- Upper jaw of the hinge that holds a drone's front and rear folding arms on one side.
- Datum: the cap's underside is z 0; x runs outward from the aircraft's centreline, y forward from mid-hinge, mm.
- It sits on two columns of the lower jaw, 28.9 x 12 mm, centred at (80.5, ±55). Each has a 4 mm dowel standing 5 mm out at its centre and M4 threads 8 mm either side in x.
- The deck's underside is at z 25. The M4 screws come down through it and clamp deck, cap and lower jaw together.
- The arms turn on 6 mm shoulder screws at (110, ±40). Their 10 mm heads seat at z 5 and are reached from above.
- The arms' upper faces pass 1 mm below z 0.
- At full throttle each arm pushes its pivot 455 N inward and 410 N toward the other pivot.
- Outdoors, wet. 80 a year.

Two pivots must stay in line under load, so both sit in one piece milled from 6061 and anodised. The plate is 5 mm thick, as the shoulder screws ask. Two columns rise another 20 mm to the deck, so the long M4 screws clamp solid metal.

Between the pivots the plate narrows to a strip 10 mm wide. The 410 N that pushes the pivots together gives 410/50 = 8 MPa there. If the dowels act as free pins, bending adds (455 x 15 + 410 x 3)/83 = 97 MPa, well below yield.

The inward push goes into the dowels, not the screws: 455 N on a 4 mm dowel is 36 MPa in shear. Their holes are 4.03 mm, so the cap drops on by hand.

Most outline corners have a 6.5 mm radius, which lets a 12 mm cutter run round. The pivot holes have a 0.3 mm lead-in for the screws.

The model, in CadQuery:

```python
"""Hinge cap."""

import cadquery as cq

M4_CLEAR = 4.5
LEAD_IN = 0.3
DECK_Z = 165
PIVOT_X = 110
PIVOT_Y = 40
ARM_Z = 124
ARM_D = 30
SECTOR_EDGE = 9
STOP_PLAY = 0.1  # seen from above, the columns end this far short of a folded arm's side
PIVOT_D = 6
JAW_GAP = 32
CAP_T = 5
CAP_Z = ARM_Z + JAW_GAP / 2
COLUMN_X, COLUMN_Y, COLUMN_R = (66, PIVOT_X - ARM_D / 2 - STOP_PLAY), (PIVOT_Y + SECTOR_EDGE, 61), 2
COLUMN_SCREWS = [(72.5, 55), (88.5, 55)]
DOWEL_AT = (80.5, 55)
DOWEL_HOLE = 4.03
HINGE_OUTER = [(COLUMN_X[0], COLUMN_Y[1]), (97, COLUMN_Y[1]), (119, 46)]
CAP_EDGE = [(102, 37), (90, COLUMN_Y[0]), (COLUMN_X[0], COLUMN_Y[0]), *HINGE_OUTER, (119, 33), (112, 22)]
HINGE_FILLET = 6.5


def about_x(half):
    return [*half, *[(x, -y) for x, y in reversed(half)]]


def hinge_outline(edge):
    """A hinge plate from its front half: the corners at the columns are tight, the others take the cutter."""
    points = about_x(edge)
    return (
        cq.Sketch()
        .polygon([*points, points[0]])
        .vertices("not <X")
        .fillet(HINGE_FILLET)
        .reset()
        .vertices("<X")
        .fillet(COLUMN_R)
        .reset()
    )


columns = (
    cq.Workplane("XY", origin=(0, 0, CAP_T))
    .pushPoints(about_x([(sum(COLUMN_X) / 2, sum(COLUMN_Y) / 2)]))
    .box(
        COLUMN_X[1] - COLUMN_X[0],
        COLUMN_Y[1] - COLUMN_Y[0],
        DECK_Z - CAP_Z - CAP_T,
        centered=(True, True, False),
    )
    .edges("|Z")
    .fillet(COLUMN_R)
)

result = (
    cq.Workplane("XY")
    .placeSketch(hinge_outline(CAP_EDGE))
    .extrude(CAP_T)
    .faces(">Z")
    .workplane(origin=(0, 0, 0))
    .pushPoints(about_x([(PIVOT_X, PIVOT_Y)]))
    .cskHole(PIVOT_D, PIVOT_D + 2 * LEAD_IN, 90)
    .union(columns)
    .faces(">Z")
    .workplane(origin=(0, 0, 0))
    .pushPoints(about_x(COLUMN_SCREWS))
    .hole(M4_CLEAR)
    .faces(">Z")
    .workplane(origin=(0, 0, 0))
    .pushPoints(about_x([DOWEL_AT]))
    .hole(DOWEL_HOLE)
)
```
